- Ties the two chassis rails of a counterbalanced stacker together, 177 mm in front of its load axle; the forks are at the rear.
- Datum: truck's centre line and the floor. The rails' inner faces are at x = ±384.6; the rails reach from 60 to 330 mm up.
- A 19 mm floor plate butts against its front face at 60 mm; a sheet cover lies over its top at 330 mm.
- A small scanner shelf joins its rear face, within x = ±60 and below 145 mm.
- Each load wheel pushes up with as much as 20 kN, 68 mm outside the middle of its rail, and so twists the rail.
- Two mast cables pass at x = 138 and 166, 285 mm up. Three more, with moulded plugs 15 mm across, pass near x = -360, below 200 mm.
- Floor splash and dust. 20 a year.

Each wheel twists its rail with 20 kN × 68 mm = 1.4 kN m. A plate on edge between the rails resists that in its stiff direction, so I fill their whole height: 769.2 x 270 mm, in 12.7 mm S355, laser-cut and welded at both ends.

The mast cables need an opening. I put it high, from 255 to 310 mm, so that an unbroken band 195 mm deep stays below. That band alone sees 1.4 kN m / (12.7 × 195² / 6) = 17 MPa. The window is 260 mm wide, with 20 mm corner radii.

The three plugged cables get round holes of 22 mm, one above the other at 100, 138 and 176 mm. A snap-in grommet lines each hole and leaves a 17 mm bore, so a 15 mm plug passes. The scanner shelf needs no holes, as it is welded on. The edges of the outline and the window are broken by 0.3 mm; those of the round holes stay as cut, under their grommets.

The model, in OpenSCAD:

```openscad
// Cross plate.

$fn = 96;

PLATE = 12.7;
HEAVY = 25.4;
GROMMET_D = 22;
EDGE_BREAK = 0.3;  // on the cut edges that a hand meets
UNDERSIDE = 60;
RAIL_X = 410;
RAIL_TOP = 330;
CROSS_LEADS = [for (z = [100, 138, 176]) [-360, z]];
RAIL_IN = RAIL_X - HEAVY;

WINDOW_X = [-60, 200];
WINDOW_Z = [255, 310];
WINDOW_R = 20;
eps = 0.01;

module outline(inset = 0) {
    translate([-RAIL_IN + inset, UNDERSIDE + inset])
        square([2 * (RAIL_IN - inset), RAIL_TOP - UNDERSIDE - 2 * inset]);
}

// A sheet with its outline chamfered on both faces.
module sheet() {
    hull() {
        linear_extrude(PLATE) outline(EDGE_BREAK);
        translate([0, 0, EDGE_BREAK])
            linear_extrude(PLATE - 2 * EDGE_BREAK) outline();
    }
}

// The window's rounded block, with corner radius r1 at the bottom and r2 at the top.
module window_block(h, r1, r2) {
    hull()
        for (x = [WINDOW_X[0] + WINDOW_R, WINDOW_X[1] - WINDOW_R],
             z = [WINDOW_Z[0] + WINDOW_R, WINDOW_Z[1] - WINDOW_R])
            translate([x, z, 0]) cylinder(h = h, r1 = r1, r2 = r2);
}

module window_flare() {
    translate([0, 0, -eps])
        window_block(EDGE_BREAK + eps, WINDOW_R + EDGE_BREAK + eps, WINDOW_R);
}

module window() {
    translate([0, 0, -eps])
        window_block(PLATE + 2 * eps, WINDOW_R, WINDOW_R);
    window_flare();
    translate([0, 0, PLATE]) mirror([0, 0, 1]) window_flare();
}

translate([0, PLATE, 0]) rotate([90, 0, 0])
    difference() {
        sheet();
        window();
        for (p = CROSS_LEADS)
            translate([p[0], p[1], -eps])
                cylinder(h = PLATE + 2 * eps, d = GROMMET_D);
    }
```
